- This part joins the thin output cup of a strain wave gear to a pinion, in a robot's roll drive. All three turn together.
- Axial datum: the cup's output face at 0; the pinion lies on the plus side.
- Cup: bore 16, eight 5.5 holes on a 24 circle, on the minus side.
- Crossed roller bearing 40 × 65 × 10, from 8 to 18. Its inner ring must be clamped between this part and the pinion's shoulder, even when the ring is slightly narrow.
- Pinion: its 40 seat starts at 10.5. It has eight M5 threads on a 24 circle, and a 4 bore that grease must reach.
- Surrounding housing bore: 57.5, from 0 to 8.
- Torque: 25 N m continuous, 56 N m peak.
- Runs in grease; 4,000 a year.

Everything here is round and must run true, so I turn it from 42CrMo4 and grind the bearing seat. A 16 spigot, 3 long, centres the cup. A 47 flange fills the 8 mm up to the bearing and backs its inner ring, well clear of the 57.5 housing.

The 40 seat is only 2.3 long and ends at 10.3, which leaves 0.2 to the pinion. The screws therefore pull on the bearing ring, not on a metal stop, and even a narrow ring is clamped.

Eight 5.5 holes let one set of M5 screws hold cup, hub and pinion. At peak torque the cup's joint needs 56 / 0.012 = 4.7 kN of friction. Eight screws at 10 kN and a friction of 0.15 give 12 kN. A 4 bore passes the grease on to the pinion.

CAD program (FreeCAD, mm):

```python
"""Flexspline hub, which joins the cup to the pinion. The cup's output face, 0 in the brief, lies at z = 172 here; the pinion lies toward +z."""

import math
import FreeCAD as App
import Part
from FreeCAD import Vector

LEAD = 0.5  # lead-in chamfer of bores and shaft ends
CLEAR = {3: 3.4, 4: 4.5, 5: 5.5, 6: 6.6, 8: 9, 10: 11, 16: 18}


def polar(radius, angle):
    return radius * math.cos(math.radians(angle)), radius * math.sin(math.radians(angle))


def bolt_circle(d, count, start=0):
    return [polar(d / 2, start + 360 * k / count) for k in range(count)]


def spun(*corners):
    """An (r, z) section revolved about z."""
    points = [Vector(r, 0, z) for r, z in corners]
    face = Part.Face(Part.makePolygon(points + points[:1]))
    return face.revolve(Vector(0, 0, 0), Vector(0, 0, 1), 360)


def journal(d):
    """The middle of k5; more would take the play out of a thin bearing."""
    return round(d + (0.005 if d < 18 else 0.01), 3)


CUP_SCREWS = bolt_circle(24, 8)
CUP_X, PINION_BEARING, PINION_BEARING_START, PINION_JOINT = 172, (40, 65, 10), 180, 182.5
PINION_SHOULDER = 47
PINION_WAY = 4
CUP_HUB_END = PINION_JOINT - 0.2  # short of the pinion, so that the screws clamp even the narrowest bearing


def make_flexspline_hub():
    start = CUP_X - 3
    spigot, shoulder = 16 / 2, PINION_SHOULDER / 2
    seat, bore = journal(PINION_BEARING[0]) / 2, PINION_WAY / 2
    hub = spun(
        (bore + LEAD, start),
        (spigot - LEAD, start),
        (spigot, start + LEAD),
        (spigot, CUP_X),
        (shoulder - LEAD, CUP_X),
        (shoulder, CUP_X + LEAD),
        (shoulder, PINION_BEARING_START - LEAD),
        (shoulder - LEAD, PINION_BEARING_START),
        (seat, PINION_BEARING_START),
        (seat, CUP_HUB_END - LEAD),
        (seat - LEAD, CUP_HUB_END),
        (bore + LEAD, CUP_HUB_END),
        (bore, CUP_HUB_END - LEAD),
        (bore, start + LEAD),
    )
    # flexspline screws
    depth = PINION_JOINT - CUP_X + 0.3
    holes = [Part.makeCylinder(CLEAR[5] / 2, depth, Vector(x, y, CUP_X)) for x, y in CUP_SCREWS]
    return hub.cut(holes)


result = make_flexspline_hub()
Part.show(result)
```
